- Closes a robot's torso behind, lets its computers breathe, and carries the switches that staff use.
- Datum: the shoulder axis at the robot's middle; y rearward, z up.
- Frame: M3 threads in the faces x = ±137, at y = 48, z = −262 and −118.
- Front cover: meets this one at y = 0.
- Frame base: z = −305 to −297; x = ±131 back to y = 66, with a lug that narrows from x = ±60 there to ±30 at y = 73.
- Shoulder drives, 62 mm across, on the x axis; neck collar, 86 mm, from z = 41 up.
- Electronics: leads reach y = 109.
- Stop button, key switch and charging socket: 22 mm panel fittings, up to 36 mm deep behind the panel's front face, with nuts that suit 3 mm.
- Fan: 60 mm square, 2.9 mm tapping screws 50 mm apart.
- Heat: about 40 W.
- The stop button is struck by hand.
- White, indoors, five a year.

The leads reach y = 109, but a back with human lines ends near y = 104. So a rounded pack rises from the skin to y = 134 and gives them room. Skin and pack are one piece of PA12 with 2.5 mm walls, sintered, filled and painted; at five a year a mould is out of the question.

The three fittings sit side by side, 52 mm apart, in a flat panel at y = 132, z = −21, with the stop button in the middle. The panel is 3 mm thick, as the nuts want it. The pack's room behind it takes the 36 mm bodies. But the stop button is struck by hand, and a panel hung in the pack's 2.5 mm skin alone wouldn't stand it: 300 N would bring the skin above it to about 50 MPa, where sintered PA12 breaks at about 48. So two ribs, 3 mm thick, run behind the panel's upper and lower edges and on into the pack's sides. They reach 15 mm in from the panel, to y = 114, clear of the leads. If they took the whole blow as beams with free ends, 150 N in the middle of 200 mm would give each 7500 N mm, which is 33 MPa at a section modulus of about 230 mm³; the held ends and the skin's share bring that down to about 20 MPa.

The fan hangs on four posts at z = −107, behind seven slots. Six rows of three slots lie lower, at z = −237 to −197, so air crosses the electronics on its way. All slots are 4 mm high, too narrow for a finger as long as the bars between them hold. Those at the fan do. In the lower rows, one long slot each would leave bars 124 mm long, 4 mm high and 2.5 mm thick, and a fingertip's 10 N would push one in by 4 mm or more. So each row is three slots of 38 mm, with 7 mm between them: bars less than a third as long are over 27 times as stiff, and give less than 1 mm.

Four bosses reach the frame's sides, and the openings for shoulders and collar leave 3 mm and 1 mm all round.

CAD program (CadQuery, mm):

```python
"""Back cover. Here z is measured from the floor, so the shoulder axis lies at z = 1277; the finished cover is turned 45 degrees about z."""

import math
import cadquery as cq

WAIST_Z, SHOULDER_Z, NECK_Z = 972, 1277, 1410
WALL = 2.5
SEAM = 0.5
TORSO = dict(rows=[(971, 171, -118, 92), (992, 181, -126, 98), (1060, 183, -136, 102), (1140, 183, -141, 104), (1170, 181, -139, 104), (1204, 166, -134, 102),
                   (1283, 165, -115, 96), (1349, 162, -84, 80)], form=(0.64, 0.52, 0.16), top=(30, 44, 18))
BACKPACK = dict(rows=[(1000, 116, 40, 126), (1100, 122, 40, 134), (1220, 118, 40, 134), (1312, 104, 40, 120)], form=(0.8, 0.55, 0.3), bottom=(24, 14, 22), top=(30, 16, 24))
FAR = 500  # longer than any piece
SCREW_HOLE, SCREW_HEAD, SCREW_LENGTH = 3.4, 5.5, 8
TAPPING_PILOT = 2.3
BOSS_D, BOSS_FLOOR = 10, 3  # a cover's screw boss, and the floor under its screw's head
REDUCER_D = 62
ARM_PLATE = 6
SIDE_X, TOP_Z = 131, 1310  # the side plates' inner faces, and the top plate's underside
BASE_Y = (-88, 66)
BASE_EAR = (30, 73)
TORSO_SCREWS = [(48, -262), (48, -118)]  # (y, z) from the shoulder axis
PANEL_Y, PANEL_T, BUTTON_D = 132, 3, 22  # the back's switch panel; 22 mm push button standard, IEC 60947-5-1
PANEL_Z = 1256
FAN_Y, FAN_Z, FAN_PITCH = 124, 1170, 50
FAN_FLOOR, FAN_SCREW_LENGTH = 3, 9.5
COLLAR_D = 86


def section(z, half, front, back, form):
    flat, side, soft = form
    depth, y = (back - front) / 2, (front + back) / 2
    quarter = [(half, side * depth), (flat * half, depth)]
    half_way = quarter + [(-u, v) for u, v in quarter[::-1]]
    corners = [cq.Vector(u, y + v, z) for u, v in half_way + [(-u, -v) for u, v in half_way]]
    reach = soft * (corners[1] - corners[0]).Length

    def toward(a, b):
        return a + (b - a).normalized() * min(reach, 0.45 * (b - a).Length)

    edges = []
    for before, corner, after in zip(corners[-1:] + corners, corners, corners[1:] + corners):
        edges.append(cq.Edge.makeBezier([toward(corner, before), corner, toward(corner, after)]))
        edges.append(cq.Edge.makeLine(toward(corner, after), toward(after, corner)))
    return cq.Wire.assembleEdges(edges)


def between(rows, z):
    """The row at height z, on curves that pass through the given rows and never overshoot them."""
    rates = [[(v - u) / (b[0] - a[0]) for u, v in zip(a, b)] for a, b in zip(rows, rows[1:])]
    slopes = [rates[0], *([2 * p * q / (p + q) if p * q > 0 else 0 for p, q in zip(a, b)] for a, b in zip(rates, rates[1:])), rates[-1]]
    k = min(max(sum(r[0] <= z for r in rows) - 1, 0), len(rows) - 2)
    h = rows[k + 1][0] - rows[k][0]
    t = (z - rows[k][0]) / h
    return [(1 + 2 * t) * (1 - t) ** 2 * a + t * (1 - t) ** 2 * h * p + t * t * (3 - 2 * t) * b + t * t * (t - 1) * h * q
            for a, b, p, q in zip(rows[k], rows[k + 1], slopes[k], slopes[k + 1])]


def body(rows, form, bottom=None, top=None, wall=0.0):
    """A smooth solid through the rows; with a wall, the room inside it."""
    low = rows[0][0] + wall
    high = rows[-1][0] - wall

    def row(z, less_x=0.0, less_y=0.0):
        _, half, front, back = between(rows, z)
        thick = [wall * math.hypot(1, v - u) for u, v in zip(between(rows, z - 0.5), between(rows, z + 0.5))]
        return z, half - thick[1] - less_x, front + thick[2] + less_y, back - thick[3] - less_y

    def rounding(z, way, end):
        length, less_x, less_y = (max(v - wall, min(v, 1)) for v in end)
        turns = [math.radians(a) for a in range(82, -1, -2)]
        return [row(z + way * length * (1 - math.sin(t) / math.sin(turns[0])), less_x * (1 - math.cos(t)), less_y * (1 - math.cos(t))) for t in turns]

    first = rounding(low, 1, bottom) if bottom else [row(low)]
    last = rounding(high, -1, top)[::-1] if top else [row(high)]
    fine = first + [row(first[-1][0] + (last[0][0] - first[-1][0]) * k / 200) for k in range(1, 200)] + last
    run = [0]
    for a, b in zip(fine, fine[1:]):
        run.append(run[-1] + math.dist(a, b))
    count = min(max(round(run[-1] / 9), 8), 40)
    sections = []
    for along in (run[-1] * k / count for k in range(count + 1)):  # even steps: a loft through uneven ones bulges
        k = min(sum(r <= along for r in run), len(fine) - 1)
        t = (along - run[k - 1]) / (run[k] - run[k - 1])
        sections.append(section(*(a + (b - a) * t for a, b in zip(fine[k - 1], fine[k])), form))
    return cq.Workplane(obj=cq.Solid.makeLoft(sections))


def side_rods(d, x0, x1):
    """Rods on the axes of the torso's screws, in both sides."""
    right = cq.Workplane("YZ", origin=(x0, 0, SHOULDER_Z)).pushPoints(TORSO_SCREWS).circle(d / 2).extrude(x1 - x0)
    return right.mirror("YZ", (0, 0, 0), union=True)


def panel_block(width, height, r, y0, y1):
    """A block with rounded corners, square to the switch panel."""
    return (
        cq.Workplane("XY", origin=(0, y0, PANEL_Z))
        .box(width, y1 - y0, height, centered=(True, False, True))
        .edges("|Y")
        .fillet(r)
    )


def make_back_cover():
    screw_x = SIDE_X + ARM_PLATE + BOSS_FLOOR  # where the heads of the side screws bear

    # the room in the torso, round its screw bosses
    torso_room = body(**TORSO, wall=WALL).cut(side_rods(BOSS_D, screw_x - BOSS_FLOOR, screw_x + 120))

    # the room in the backpack, round the switch panel, its ribs and the fan's mounts
    pack_room = body(**BACKPACK, wall=WALL).cut(panel_block(156, 44, 12, PANEL_Y - PANEL_T, FAR))
    for z in (1233, 1276):  # from side to side of the pack: they brace the panel for a blow on the stop button
        rib = cq.Workplane("XY", origin=(0, PANEL_Y - PANEL_T - 15, z)).box(2 * FAR, PANEL_T + 15, 3, centered=(True, False, False))
        pack_room = pack_room.cut(rib)
    fan_mounts = cq.Workplane("XZ", origin=(0, FAN_Y, FAN_Z)).rarray(FAN_PITCH, FAN_PITCH, 2, 2).circle(4).extrude(-20)
    pack_room = pack_room.cut(fan_mounts)

    shell = (
        body(**TORSO)
        .union(body(**BACKPACK))
        .union(panel_block(156, 44, 12, 110, PANEL_Y))
        .cut(panel_block(150, 38, 9, PANEL_Y, FAR))
        .cut(torso_room)
        .cut(pack_room)
        .cut(panel_block(150, 38, 9, 105, PANEL_Y - PANEL_T))
    )

    # the half behind the seam
    aft = cq.Workplane("XY", origin=(0, SEAM / 2, 0)).box(2 * FAR, FAR, 4 * FAR, centered=(True, False, False))
    shell = shell.intersect(aft)

    # openings for the base, the collar and the shoulders
    right = [(SIDE_X + 12, BASE_Y[0] - 2), (SIDE_X + 12, BASE_Y[1] + 2), (2 * BASE_EAR[0], BASE_Y[1] + 2), (BASE_EAR[0], BASE_EAR[1] + 2)]
    floor = cq.Workplane("XY").polyline(right + [(-x, y) for x, y in right[::-1]]).close().extrude(WAIST_Z + 4)
    collar = cq.Workplane("XY", origin=(0, 0, TOP_Z)).circle((COLLAR_D + 2) / 2).extrude(NECK_Z - TOP_Z)
    shoulders = cq.Workplane("YZ", origin=(0, 0, SHOULDER_Z)).circle((REDUCER_D + 6) / 2).extrude(FAR, both=True)
    shell = shell.cut(floor).cut(collar).cut(shoulders)

    # clearance holes, and wells for the screws' heads
    shell = shell.cut(side_rods(SCREW_HOLE, screw_x - SCREW_LENGTH - 1, screw_x + 0.5))
    shell = shell.cut(side_rods(SCREW_HEAD + 1, screw_x, screw_x + 130))

    # vents: short, so that the bars between them keep fingers out
    fan_vents = cq.Workplane("XZ", origin=(0, 110, FAN_Z)).rarray(1, 8, 1, 7).slot2D(40, 4).extrude(110 - FAR)
    low_vents = cq.Workplane("XZ", origin=(0, 110, 1060)).rarray(45, 8, 3, 6).slot2D(38, 4).extrude(110 - FAR)
    shell = shell.cut(fan_vents).cut(low_vents)

    fan_pilots = (
        cq.Workplane("XZ", origin=(0, FAN_Y - FAN_FLOOR, FAN_Z))
        .rarray(FAN_PITCH, FAN_PITCH, 2, 2)
        .circle(TAPPING_PILOT / 2)
        .extrude(-FAN_SCREW_LENGTH - 2)
    )
    buttons = (
        cq.Workplane("XZ", origin=(0, PANEL_Y + 1, PANEL_Z))
        .pushPoints([(-52, 0), (0, 0), (52, 0)])
        .circle((BUTTON_D + 0.4) / 2)
        .extrude(11)
    )
    shell = shell.cut(fan_pilots).cut(buttons)

    # chest and back are wider than the printer's bed, and are drawn as they stand on its diagonal
    return shell.rotate((0, 0, 0), (0, 0, 1), 45)


result = make_back_cover()
```
